Three cable trunks climb the back of a delivery robot, and halfway up they need a support that keeps power, bus and data apart. It should also tie the two rear posts together. Datum: the posts' rear faces, midway between the posts, at the support's underside.

- Posts: 20 mm wide, centred 75 to each side, with a slot for M5 nuts; the nuts are 21 up.
- Trunks: 23 behind the posts, at the middle and 45 to each side. Each passes a rubber grommet made for a 20 mm hole in 3 mm sheet.
- The rear cover's inside is about 49 behind the posts.
- Load: the cables' own weight, and a tug when a plug is pulled.
- Fitted from behind with a hex key.
- 2,000 a year.

A bent sheet does both jobs. The grommets fix the thickness at 3 mm, and at so small a load aluminium will do, in 5052, which bends without cracking and needs no coat indoors.

The shelf is 170 mm wide, to the posts' outer sides, and reaches 41 mm back, so about 8 mm is left to the rear cover. Its rear corners have a 12 mm radius, to spare hands and cables. Three 20 mm holes stand in a row, 45 mm apart, one for each trunk.

At each end a flange as wide as the post turns up against its rear face. It is 29 mm high, with a 5.5 mm hole at 21 mm, well above the bend, so the screw head bears flat and faces the fitter. With both flanges screwed on, the flat web holds the posts at their distance.

CAD program (FreeCAD, mm):

```python
"""Cable shelf. Ties the rear posts together, and holds the power, bus and data trunks apart.

x points to the robot's front, and the posts' rear faces are at x = -197; the shelf's underside is at z = 0."""

import math
import FreeCAD as App
import Part
from FreeCAD import Vector

PLATE_T = 3
CLEAR = {2.5: 2.9, 3: 3.4, 3.5: 4.5, 4: 4.5, 5: 5.5, 6: 6.6}  # clearance holes, ISO 273 medium except for 3.5; only the one for M5 is used here
POST = 20
TRUNK_X = -220
LARGE_GROMMET = 20
REAR_POST = (-187, 75)
POST_FACE = REAR_POST[0] + POST / 2
HEAD_WAY_Y = 45
TRUNK_WAYS = (-HEAD_WAY_Y, 0, HEAD_WAY_Y)
SHELF_SCREW_Z = 21


def tab(x, y, z, t, width, height, holes=(), corner=3):
    """A square flange, facing +x, on a level sheet whose underside is at z. (x, y): the middle of its outer face; height: over all; holes: (point, d)."""
    def at(dx, dz):
        return Vector(x + dx, y - width / 2, z + dz)

    # bend of inner radius t, about the hinge at (-2t, 2t)
    s = math.sqrt(0.5)
    section = Part.Wire([
        Part.Arc(at(-2 * t, 0), at(-2 * t + 2 * t * s, 2 * t - 2 * t * s), at(0, 2 * t)).toShape(),
        Part.makeLine(at(0, 2 * t), at(0, height)),
        Part.makeLine(at(0, height), at(-t, height)),
        Part.makeLine(at(-t, height), at(-t, 2 * t)),
        Part.Arc(at(-t, 2 * t), at(-2 * t + t * s, 2 * t - t * s), at(-2 * t, t)).toShape(),
        Part.makeLine(at(-2 * t, t), at(-2 * t, 0)),
    ])
    flange = Part.Face(section).extrude(Vector(0, width, 0))
    tips = [e for e in flange.Edges
            if abs(e.CenterOfMass.z - (z + height)) < 1e-4 and abs(e.BoundBox.XLength - t) < 1e-3]
    flange = flange.makeFillet(corner, tips)
    for p, d in holes:
        flange = flange.cut(Part.makeCylinder(d / 2, t + 2, Vector(x - t - 1, p[1], p[2]), Vector(1, 0, 0)))
    return flange


face, half = POST_FACE - POST, REAR_POST[1] + POST / 2
front, rear = face - 2 * PLATE_T, TRUNK_X - 18

shelf = Part.makeBox(front - rear, 2 * half, PLATE_T, Vector(rear, -half, 0))
rear_corners = [e for e in shelf.Edges
                if abs(e.CenterOfMass.x - rear) < 1e-4 and abs(e.CenterOfMass.z - PLATE_T / 2) < 1e-4]
shelf = shelf.makeFillet(12, rear_corners)
for y in TRUNK_WAYS:
    shelf = shelf.cut(Part.makeCylinder(LARGE_GROMMET / 2, PLATE_T + 2, Vector(TRUNK_X, y, -1)))

tabs = [tab(face, side * REAR_POST[1], 0, PLATE_T, POST, SHELF_SCREW_Z + 8,
            [((0, side * REAR_POST[1], SHELF_SCREW_Z), CLEAR[5])])
        for side in (1, -1)]

result = shelf.multiFuse(tabs).removeSplitter()
Part.show(result)
```
